Two ball bearings with 28 mm outer rings sit in a 28 mm bore, 2 mm below the face of an aluminium wall 42 mm wide, and this part must press on those rings alone while a 16.5 mm collar turns through it; the wall has M3 threads at ±10 mm across and ±15 mm up and down from the shaft's axis. On its other side it carries a snap-in buffer ring with a 22 mm neck, 5 mm long, whose 23.4 mm barb catches 2.7 mm behind the front, and which passes on 3,300 N when a carriage runs into it. In that crash a grease nipple 3.4 mm wide, 20.5 mm below the axis, comes within 3 mm of the wall; the actuator works indoors, and 1,500 are built a year.

The plate must press on the bearings before it meets the wall. So its spigot, 27.9 mm across, is 2.5 mm long for a 2 mm recess, and with rings of full width a gap of 0.5 mm stays under the plate; rings that are a little narrow take their shortfall out of it. The screws pull across that gap, so the 4 mm plate is steel C45, which bends a third as much as aluminium.

It is 41.6 mm square, just inside the wall's width. The 24 mm bore clears the collar and the inner rings; at the front it narrows to 22 mm over 2.5 mm, the lip that the buffer's barb snaps behind.

A round notch in the lower edge makes room for the nipple. The upper edge has the same notch, so the plate fits either way up. The M3 heads are countersunk to clear the buffer. It is milled from flat bar and blackened against rust.

The model, in build123d:

```python
"""Retainer."""

from build123d import *

CLEAR = {2: 2.4, 2.5: 2.9, 3: 3.4, 4: 4.5, 5: 5.5}
LEAD_IN = 0.5
SEAT_PLAY = 0.2
RAIL_W = 42
SUPPORT_W = RAIL_W
FIXED_BEARING = (12, 28, 8)
FIXED_BORE_DEPTH, FIXED_SHOULDER_D = 18, 24
RETAINER_W = SUPPORT_W - 2 * SEAT_PLAY
RETAINER_T, RETAINER_R, RETAINER_GAP = 4, 2, 0.5  # the gap lets its spigot squeeze even the narrowest pair of outer rings
NIPPLE_WAY_D, NIPPLE_WAY_Z = 12, 24  # room for a block's grease nipple when the stopper is squashed
SPIGOT_D, SPIGOT_L = FIXED_BEARING[1] - 0.1, FIXED_BORE_DEPTH - 2 * FIXED_BEARING[2] + RETAINER_GAP
RETAINER_HOLES = [(a * 10, b * 15) for a in (-1, 1) for b in (-a, a)]
SINK_D = 6.8  # for ISO 10642 M3
EDGE = 0.3
STOPPER_SEAT_D = 22
STOPPER_SEAT_L = 2.5


def rod(d, start, end, mode=Mode.ADD):
    """A cylinder along Z of each current location."""
    with Locations((0, 0, (start + end) / 2)):
        Cylinder(d / 2, abs(end - start), mode=mode)


def cone(d_start, d_end, start, end, mode=Mode.ADD):
    with Locations((0, 0, (start + end) / 2)):
        Cone(d_start / 2, d_end / 2, end - start, mode=mode)


def bored(d, depth, lead_in=LEAD_IN):
    """A flat-bottomed seat with a lead-in."""
    rod(d, -depth, 0, Mode.SUBTRACT)
    cone(d, d + 2 * lead_in, -lead_in, 0, Mode.SUBTRACT)


def facing(way, x=0, y=0, z=0):
    """A place whose Z points that way."""
    turn = {"+X": (0, 90, 0), "-X": (0, -90, 0), "+Y": (-90, 0, 0), "-Y": (90, 0, 0), "+Z": (0, 0, 0), "-Z": (180, 0, 0)}
    return Location((x, y, z), turn[way])


with BuildPart() as retainer:
    with BuildSketch(Plane.YZ):
        RectangleRounded(RETAINER_W, RETAINER_W, RETAINER_R)
        with Locations((0, -NIPPLE_WAY_Z), (0, NIPPLE_WAY_Z)):
            Circle(NIPPLE_WAY_D / 2, mode=Mode.SUBTRACT)
    extrude(amount=RETAINER_T)
    with Locations(facing("-X")):
        rod(SPIGOT_D, 0, SPIGOT_L)
    chamfer(retainer.edges().group_by(Axis.X)[0], EDGE)
    with Locations(facing("+X", RETAINER_T)):
        bored(STOPPER_SEAT_D, STOPPER_SEAT_L)
        rod(FIXED_SHOULDER_D, -RETAINER_T - SPIGOT_L, -STOPPER_SEAT_L, Mode.SUBTRACT)
    with Locations([facing("+X", RETAINER_T, y, z) for y, z in RETAINER_HOLES]):
        CounterSinkHole(CLEAR[3] / 2, SINK_D / 2, RETAINER_T, 90)

result = retainer.part
```
